Job: the inner end of a drone's removable arm, plugged in by hand. Datum is the mouth of the socket on the hull, outward positive.

The socket is bored 38 H7, 50 mm deep; its mouth face runs from 39 to 44 mm diameter. A 3 mm pin at −29 mm stands 2.7 mm into the bore and sets the arm's angle. A connector insert, 35.6 mm across with a 3 mm lug on its side and a groove that clears the pin, sits inside the part from −40 to −9 mm, and its leads run on outward. The arm is a carbon tube, 40 mm outside, 38 mm inside.

A collar with a 44.4 mm clear thread bore holds the arm in. Its rim, 40.5 mm bore, bears at +3 mm and ends at +8 mm; it must not shake loose.

A rotor lifts with 65 N, 429 mm out. Rain must stay out of the contacts. 360 a year.

The bending at the mouth is 65 N × 0.429 m = 28 N m, and the fit must carry it without rattle. I turn the part from 6061-T6 bar: one material for a close fit, a flange and a bonded tail.

The nose is 40 mm long, with a tapered tip, and is turned to 38 g6, 37.975 to 37.991 mm; the program's 37.97 mm lies just under that. A 3.1 mm slot, flared at its mouth, finds the pin; the insert's lug lies at the slot's inner end, so one slot clocks both. The 43.6 mm flange passes the collar's thread and is clamped on the socket's face.

An O-ring groove at −5 mm keeps rain out. It leaves a 1.0 mm wall, the weakest section: 28,200 N mm ÷ 909 mm³ = 31 MPa, low for this alloy. A second groove at 5.5 mm holds an O-ring that drags in the collar's rim.

The tail enters the tube by 27 mm with 0.15 mm of glue all round. Four M2.5 threads at 23 mm back up the bond; the bore narrows to 33.5 mm there to give them 2.1 mm of metal.

The part in build123d (millimetres):

```python
"""Arm spigot."""

from build123d import *

BOND = 0.15
DIAGONALS = (45, 135, 225, 315)
FIT_D = 38
FIT_PLAY = 0.03
ENGAGE = 40
KEY_SLOT = 3.1
SLOT_END, SLOT_FLARE = -21, 1.5  # the plug's lug lies at the end of the spigot's slot
RADIAL_SCREW = 2.5
TUBE_D, TUBE_WALL = 40, 1
FLANGE_D, FLANGE_T, NECK_END, TAIL_END, TUBE_SCREW_Z = 43.6, 3, 9, 36, 23  # the collar is off its thread before it reaches the screws
TAIL_D = TUBE_D - 2 * (TUBE_WALL + BOND)
NOSE_BORE, WAIST_BORE, TAIL_BORE, WAIST = 35.8, 33.5, 35.8, (-9, 26)
GROOVE_W = 2
SEAL_D = 35.5
SEAL_Z = -5
DRAG_D = 38
DRAG_Z = 5.5
SPIGOT_NOSE = [(FIT_D - 1, -ENGAGE), (FIT_D - FIT_PLAY, 1 - ENGAGE), (FIT_D - FIT_PLAY, 0), (FLANGE_D, 0)]
SPIGOT_TAIL = [(TAIL_D - 0.8, TAIL_END), (TAIL_D, TAIL_END - 1), (TAIL_D, NECK_END), (TUBE_D, NECK_END), (TUBE_D, FLANGE_T), (FLANGE_D, FLANGE_T)]
SPIGOT_NOSE_BORE = [(NOSE_BORE, -ENGAGE), (NOSE_BORE, WAIST[0]), (WAIST_BORE, WAIST[0])]
SPIGOT_TAIL_BORE = [(TAIL_BORE, TAIL_END), (TAIL_BORE, WAIST[1] + 2), (WAIST_BORE, WAIST[1])]


def turned_section(points):
    """Half the section of a turned piece, from diameters and heights."""
    with BuildSketch(Plane.XZ) as section:
        Polygon(*[(d / 2, z) for d, z in points], align=None)
    return section.sketch


def radial(angle, r, z):
    """A place on a cylinder, z pointing outward."""
    return Rot(0, 0, angle) * Pos(r, 0, z) * Rot(0, 90, 0)


with BuildPart() as spigot:
    revolve(turned_section(SPIGOT_NOSE + SPIGOT_TAIL[::-1] + SPIGOT_TAIL_BORE + SPIGOT_NOSE_BORE[::-1]), Axis.Z)
    for root, z in ((SEAL_D, SEAL_Z), (DRAG_D, DRAG_Z)):
        with BuildSketch(Plane.XY.offset(z)):
            Circle(FLANGE_D / 2)
            Circle(root / 2, mode=Mode.SUBTRACT)
        extrude(amount=GROOVE_W / 2, both=True, mode=Mode.SUBTRACT)
    with BuildSketch(Plane.YZ), Locations((0, -ENGAGE)):
        SlotCenterToCenter(2 * (ENGAGE + SLOT_END), KEY_SLOT, rotation=90)
        RegularPolygon(KEY_SLOT / 2 + SLOT_FLARE, 4)
    extrude(amount=FIT_D, mode=Mode.SUBTRACT)
    with Locations(*[radial(a, TAIL_D / 2, TUBE_SCREW_Z) for a in DIAGONALS]):
        Hole(RADIAL_SCREW / 2, 4)

result = spigot.part
```
